This panel closes the left flank of an outdoor sweeper robot below its door, flush with a body face 460 mm from the centreline that turns under at radius 46 from 108 mm above ground. With y running back from the nose and z up from the ground, its 2 mm seams are centred on y 78, z 510 and y 795, the last curving back at radius 180 to y 1,000, z 410, then upright; an aluminium frame stands behind it at 455 mm, with an opening from y 434 to 773 and z 166 to 265, a 60 mm high trim strip centred on z 510 from y 128 to 965 must stay on it when the door opens, and two 14 mm sensors pass through at y 163 and 194, z 510. A brush needs the space below z 250 clear as far back as y 300, and from there below a line to y 450, z 80; 200 panels a year stand in sun and rain.

A panel 920 mm long at 200 a year suits vacuum forming: one single-sided tool, then a router for the outline. ABS forms well and takes paint.

The 5 mm between skin line and frame is split into a 3 mm wall and 2 mm for an elastic bond. ABS grows about 3 mm a metre more than aluminium, so the ends move some 1.4 mm each way, and a rigid joint would strain the panel.

The upper edge stops at z 509, but a tongue rises behind the trim strip to z 540. The strip is therefore bonded to this panel alone and the door stays free. Two 16 mm holes in the tongue clear the sensors.

The front lower corner is cut back level at z 255 to y 305, then slants to y 455 at the skirt, outside the brush's space. The skirt ends at z 80. A groove 11 mm deep runs along the lower part, its sides flared 30° so that the panel leaves the tool. With the wall, its back lies 14 mm inside the skin line, 9 mm past the frame's face, so it stands in the frame's opening, some 9 mm clear of the edges.

The part in CadQuery (millimetres):

```python
"""Left sill."""

import math
import cadquery as cq

HALF, SHOULDER, WALL, GAP = 460, 46, 3, 2
CREASE_LOW = 108
SKIRT_Z, CHIN_Z, WAIST_Z, APRON_Y, DOOR_Y = 80, 255, 510, 78, 1000
NOTCH = [(305, CHIN_Z + 5), (455, SKIRT_Z)]  # the sill's slant behind the inner brush
ARCH_SEAM_R = 250
STRIP_Y = (128, 965)
STRIP_H = 60
SIDE_SONARS = (163, 194)
SONAR_D = 14
GROOVE = (450, 757, 183, 207)
AXLE = (1045, 170)


def sin(a):
    return math.sin(math.radians(a))


def cos(a):
    return math.cos(math.radians(a))


def tan(a):
    return math.tan(math.radians(a))


def side(x=0):
    return cq.Workplane("YZ", origin=(x, 0, 0))


def near(x, y, z):
    return cq.selectors.NearestToPointSelector((x, y, z))


def block(x0, x1, y0, y1, z0, z1):
    return cq.Workplane("XY").box(x1 - x0, y1 - y0, z1 - z0, centered=False).translate((x0, y0, z0))


def dent(x, bounds, corner, height, flare, wall=0, r=0):
    """The room of a formed pocket: its floor on the plane, its sides flaring. With wall, as the sheet's far side has it."""
    y0, y1, z0, z1 = bounds
    grow = wall * (1 - sin(flare)) / cos(flare) + (height + wall) * tan(flare)
    mouth = cq.Sketch().rect(y1 - y0 + 2 * grow, z1 - z0 + 2 * grow).vertices().fillet(corner + grow)
    plane = cq.Plane(origin=(x + height, (y0 + y1) / 2, (z0 + z1) / 2), xDir=(0, 1, 0), normal=(-1, 0, 0))
    room = cq.Workplane(plane).placeSketch(mouth).extrude(height + wall, taper=flare)
    return room.faces("<X").edges().fillet(r + wall)


FLANK_X = HALF + 5
FLANK_DEPTH = 40
RIM = 6


def sill_form(wall):
    flat, r = HALF - SHOULDER, SHOULDER - wall
    face_x, top = HALF - wall, WAIST_Z + 45
    form = (
        cq.Workplane("XZ", origin=(0, DOOR_Y + 14, 0))
        .moveTo(flat, top)
        .lineTo(face_x, top)
        .lineTo(face_x, CREASE_LOW)
        .threePointArc((flat + r * sin(45), CREASE_LOW - r * cos(45)), (flat, CREASE_LOW - r))
        .close()
        .extrude(DOOR_Y - APRON_Y + 28)
        .cut(dent(HALF - 11, GROOVE, 11, 14, 30, wall, 4))
    )
    # the pocket is blended into the surface round it
    y0, y1, z0, z1 = GROOVE
    rim = cq.selectors.BoxSelector((face_x - 0.5, y0 - 20, z0 - 20), (face_x + 0.5, y1 + 20, z1 + 20))
    return form.edges(rim).fillet(RIM - wall)


def make_left_sill():
    # the formed sheet, as far as it lies in the room
    room = block(HALF - 20, 500, APRON_Y + GAP / 2, DOOR_Y, SKIRT_Z, WAIST_Z - GAP / 2)
    sheet = sill_form(0).intersect(room).cut(sill_form(WALL))

    strip = (
        block(HALF - WALL, HALF, *STRIP_Y, WAIST_Z - STRIP_H / 2, WAIST_Z + STRIP_H / 2)
        .edges("|X and <Y")
        .fillet(STRIP_H / 2 - 1)
        .edges("|X and >Y")
        .fillet(4)
    )

    middle = FLANK_X - FLANK_DEPTH / 2
    chin = (
        side(FLANK_X)
        .polyline([(0, CHIN_Z), (NOTCH[0][0], CHIN_Z), (NOTCH[1][0], SKIRT_Z - 1), (NOTCH[1][0], 0), (0, 0)])
        .close()
        .extrude(-FLANK_DEPTH)
        .edges(near(middle, NOTCH[0][0], CHIN_Z))
        .fillet(30)
    )

    arch_y, arch_z = AXLE[0] - ARCH_SEAM_R, AXLE[1] + ARCH_SEAM_R
    quarter = (
        side(FLANK_X)
        .polyline([(arch_y, 0), (1600, 0), (1600, 1100), (DOOR_Y, 1100), (DOOR_Y, arch_z - 10), (arch_y, arch_z - 70)])
        .close()
        .offset2D(GAP / 2, "intersection")
        .extrude(-FLANK_DEPTH)
        .edges(near(middle, DOOR_Y, arch_z - 10))
        .fillet(12 - GAP / 2)
        .edges(near(middle, arch_y, arch_z - 70))
        .fillet(180 + GAP / 2)
    )

    sonars = (
        side(FLANK_X)
        .pushPoints([(y, WAIST_Z) for y in SIDE_SONARS])
        .circle((SONAR_D + 2) / 2)
        .extrude(-20)
    )

    return sheet.union(strip).cut(chin).cut(quarter).cut(sonars)


result = make_left_sill()
```
